A grinding wheel is clamped between this piece and a nut on the spindle of an air grinder. Zero is the underside of the spindle's collar, positive toward the wheel.

- Spindle: 5/8-11 UNC, thread starting at 4; 12,000 rpm, stall torque 1.8 N m, turning so that the drive tightens it.
- Wheel: 22.2 mm bore, flat hub face 46 across, seated at 12; 3.2 to 6.4 thick.
- Rim load: 100 N along the spindle's axis, 61.5 mm off centre.
- Guard: its crown has a 45 mm hole and its inner face is at 1.5. A 3 mm thick spanner must reach in beneath the crown to undo this piece.
- The wheel is brittle and must not be pinched next to its bore.
- Grit and sparks. 300 a year.

The rim load tips the wheel with 6.15 N m. The wider the grip, the less clamping that takes, so the flange is 42 mm across, as large as passes the guard's hole with 1.5 mm to spare all round. At about 20.6 mm radius, the wheel tips over the flange's edge if the clamping is only 300 N. To keep the whole ring, from 16 to 20.6 mm radius, in touch takes 4 x 6.15 x 0.0206 / (0.0206² + 0.016²), or about 750 N. Tightening the nut with 5 N m gives that, even at a friction of 0.2.

A relief 0.8 mm deep and 32 mm across keeps the pressure on the outer ring and away from the bore. A 22.1 pilot centres the wheel. It is 2.8 long, so it stays inside even a 3.2 mm wheel.

Two flats, 37 across, run from 0 to 5. The guard's crown hides the first 1.5, which leaves 3.5 mm for the 3 mm spanner.

C45 is turned and tapped right through, giving about 10.8 mm of engaged thread. One chucking for thread, pilot and seat keeps the wheel centred. The face that meets the collar sets the wheel square, so it is turned second, with the seat against the soft jaws, and parallel to the seat within 0.02 mm. Blackening gives some protection against rust.

The model, in CadQuery:

```python
"""Back flange. The underside of the spindle's collar is at z = -39, and the wheel lies toward -z."""

import cadquery as cq

SPINDLE_THREAD = 25.4 * 5 / 8
FLANGE_TOP = -39
FLANGE_D, FLANGE_FLATS, FLANGE_FLATS_H, WHEEL_TOP = 42, 37, 5, -51
WHEEL_BORE = 22.2
PILOT_D, PILOT_L = WHEEL_BORE - 0.1, 2.8
RELIEF_D, RELIEF_DEEP = 32, 0.8  # the flanges grip the wheel by their rims, away from its bore

pilot = (
    cq.Workplane("XY", origin=(0, 0, WHEEL_TOP - PILOT_L))
    .circle(PILOT_D / 2)
    .extrude(PILOT_L + RELIEF_DEEP)
    .faces("<Z")
    .edges()
    .chamfer(0.4)
)

flange = (
    cq.Workplane("XY", origin=(0, 0, WHEEL_TOP))
    .circle(FLANGE_D / 2)
    .extrude(FLANGE_TOP - WHEEL_TOP)
    .edges("%CIRCLE")
    .chamfer(0.4)
    .faces("<Z")
    .workplane()
    .circle(RELIEF_D / 2)
    .cutBlind(-RELIEF_DEEP)
    .union(pilot)
    .faces(">Z")
    .workplane()
    .hole(SPINDLE_THREAD)
)

# what two spanner flats take off, square to y
flats = (
    cq.Workplane("XY", origin=(0, 0, FLANGE_TOP - FLANGE_FLATS_H))
    .pushPoints([(0, FLANGE_FLATS / 2 + 10), (0, -FLANGE_FLATS / 2 - 10)])
    .rect(60, 20)
    .extrude(FLANGE_FLATS_H)
)

result = flange.cut(flats)
```
